A ball screw in an electric cylinder turns at up to 3,000 rpm and is held by a pair of bearings. This ring sits between the screw's thread and the bearings, and a seal runs on it.

Datum: the bearings' end face; z points to the thread.
- The screw's journal is 20.01 mm in diameter. Its thread, 25 mm in diameter, ends in a square face, which the screw's maker cuts to suit, at most 10 mm from the datum.
- The bearing's inner ring, 20 mm bore, needs a shoulder of at least 25.6 mm diameter.
- A lip seal, 28 x 35 x 4, lies from z = 2 to 6. The ring enters it from the seal's back, moving along +z.
- The ring passes thrust of up to 8.1 kN, plus the clamping of a lock nut.
- 180 a year. One side is greased, the other must stay clean.

A seal lip at 3,000 rpm rubs on a 28 mm track at π × 0.028 × 50 = 4.4 m/s. A soft ring would wear a groove, so this one is 100Cr6, turned, hardened through, and ground on track, bore and both faces. The faces are ground because they set the bearings square to the screw.

The track is 28 mm in diameter and 6 mm long, which covers the seal's full width. Beyond it a 2 mm nose tapers to 26.6 mm. It opens the lip as the ring enters from behind, and makes the ring 8 mm long in all.

The bore is 20 mm, a light press on the journal. With 0.3 mm chamfers, the bearing still has a shoulder of 27.4 mm. On the other face the thread's end touches a ring from 20.6 to 25 mm, or 158 mm². At peak thrust that is 51 MPa, before the lock nut's share.

The part in build123d (millimetres):

```python
"""Screw collar."""

from math import dist
from build123d import *

LEAD_IN = 0.5
SCREW_COLLAR, SCREW_COLLAR_EDGE = (20, 28, 8), 0.3  # hardened and ground, between thread and bearings: their shoulder (25.6 at least) and the seal's track
SCREW_COLLAR_NOSE = (26.6, 2)  # leads the collar into the seal from its back


def chamfered(corners):
    """The line through corners (d, z) or (d, z, chamfer); the first and the last only give directions."""
    line = []
    for before, (d, z, *size), after in zip(corners, corners[1:], corners[2:]):
        for other in (before, after) if size else ():
            part = size[0] / dist((d / 2, z), (other[0] / 2, other[1]))
            line.append((d + (other[0] - d) * part, z + (other[1] - z) * part))
        line += [] if size else [(d, z)]
    return line


def outside(*corners):
    return chamfered([(0, corners[0][1]), *corners, (0, corners[-1][1])])


def inside(*corners):
    return chamfered([(2 * corners[0][0], corners[0][1]), *corners, (2 * corners[-1][0], corners[-1][1])])


def bore(d, z0, z1, edge=LEAD_IN):
    return inside((d, z0, edge), (d, z1, edge))


SCREW_COLLAR_TRACK = SCREW_COLLAR[2] - SCREW_COLLAR_NOSE[1]
SCREW_COLLAR_OUTSIDE = outside((SCREW_COLLAR[1], 0, SCREW_COLLAR_EDGE), (SCREW_COLLAR[1], SCREW_COLLAR_TRACK), (SCREW_COLLAR_NOSE[0], SCREW_COLLAR[2]))
SCREW_COLLAR_INSIDE = bore(SCREW_COLLAR[0], 0, SCREW_COLLAR[2], SCREW_COLLAR_EDGE)


def half_section(line):
    """The face between a line of (diameter, z) and the axis, to be revolved."""
    with BuildSketch(Plane.XZ) as section:
        Polygon((0, line[0][1]), *[(d / 2, z) for d, z in line], (0, line[-1][1]), align=None)
    return section.sketch


def turn(outer, inner=None):
    revolve(half_section(outer), Axis.Z)
    if inner:
        revolve(half_section(inner), Axis.Z, mode=Mode.SUBTRACT)


with BuildPart() as collar:
    turn(SCREW_COLLAR_OUTSIDE, SCREW_COLLAR_INSIDE)

result = collar.part
```
